A ring is needed at the front of a robot's wrist to hold a shaft seal against sanding dust.
- Datum: z along the tool axis, from the wrist centre, mm.
- Behind: a reducer flange, Ø69, face at z = 63, with a Ø50 spigot up to z = 66.
- Screws: eight M3x20 on Ø61 clamp ring, reducer and motor carrier to the wrist; their heads must bear at z = 71.
- Seal: 40 x 52 x 5, pressed in from the front. Its lip runs on a Ø40 flange that turns inside the ring.
- Tools bolt on at z = 80 and may be wider than the ring.
- The turning flange has a zero mark 22.5° from one of the screws; the ring needs its partner.
- At an overrun of the wrist the ring's edge meets a urethane pad.
- Yearly need: 400.

The seal's seat must be concentric with the reducer's spigot, so the ring is turned. 6061 is light at the end of the arm and takes a black anodised coat.

It fills the Ø69 of the reducer's flange and runs from z = 63 to 74, 6 mm short of the tool. A Ø50 pilot, 4 mm deep, drops over the 3 mm spigot, so the ring seats on the flange and not on the spigot's end. The seal lies in a Ø52 seat 5 mm deep, against a shoulder with a 46 mm opening that clears the turning flange.

Counterbores of 6.4 mm, 3 deep, put the heads at z = 71. On Ø61 they leave 1.3 mm to the seal's seat and 0.8 mm to the outside, or 0.5 mm at the chamfered front edge, which is thin: the edge may dent where the urethane pad meets it in an overrun. A 2 mm notch in the front face is the zero mark.

The part in CadQuery (millimetres):

```python
"""Seal ring."""

import cadquery as cq

SLIP = 0.06  # play on the diameter of a pilot; here it is added to the bore
CLEAR_M3 = 3.4
COUNTERBORE_M3 = 6.4  # for a cap screw's head of 5.5
OD, FLANGE, PCD, N, BODY = 69, 5, 61, 8, 50  # reducer of axis 6

NOTCH_RUN = 8  # length of a notch's cut

SEAT6 = 58
MARK_NOTCH = 2  # width

RING_END, SEAL = 74, (40, 52, 5)
FLANGE_MARK = 22.5  # direction of the zero marks of axis 6, between two screws

z0, pilot, seat = SEAT6 + FLANGE, (BODY + SLIP) / 2, SEAL[1] / 2

profile = [
    (pilot, z0),
    (OD / 2, z0),
    (OD / 2, RING_END),
    (seat, RING_END),
    (seat, RING_END - SEAL[2]),
    (seat - 3, RING_END - SEAL[2]),
    (seat - 3, z0 + 4),
    (pilot, z0 + 4),
]

piece = (
    cq.Workplane("XZ")
    .polyline(profile)
    .close()
    .revolve(360, (0, 0, 0), (0, 1, 0))
    .faces(">Z")
    .edges()
    .chamfer(0.3)
    .faces("<Z")
    .edges(cq.selectors.RadiusNthSelector(0))
    .chamfer(0.3)
)

# screws and their counterbores
piece = (
    piece.faces(">Z")
    .workplane(origin=(0, 0, RING_END))
    .polarArray(PCD / 2, 0, 360, N)
    .cboreHole(CLEAR_M3, COUNTERBORE_M3, 3)
)

# zero mark, a slot out through the rim
zero_mark = (
    cq.Workplane("XY", origin=(0, 0, RING_END))
    .center(seat + 2 + NOTCH_RUN / 2, 0)
    .slot2D(NOTCH_RUN + MARK_NOTCH, MARK_NOTCH)
    .extrude(-1)
    .rotate((0, 0, 0), (0, 0, 1), FLANGE_MARK)
)

result = piece.cut(zero_mark)
```
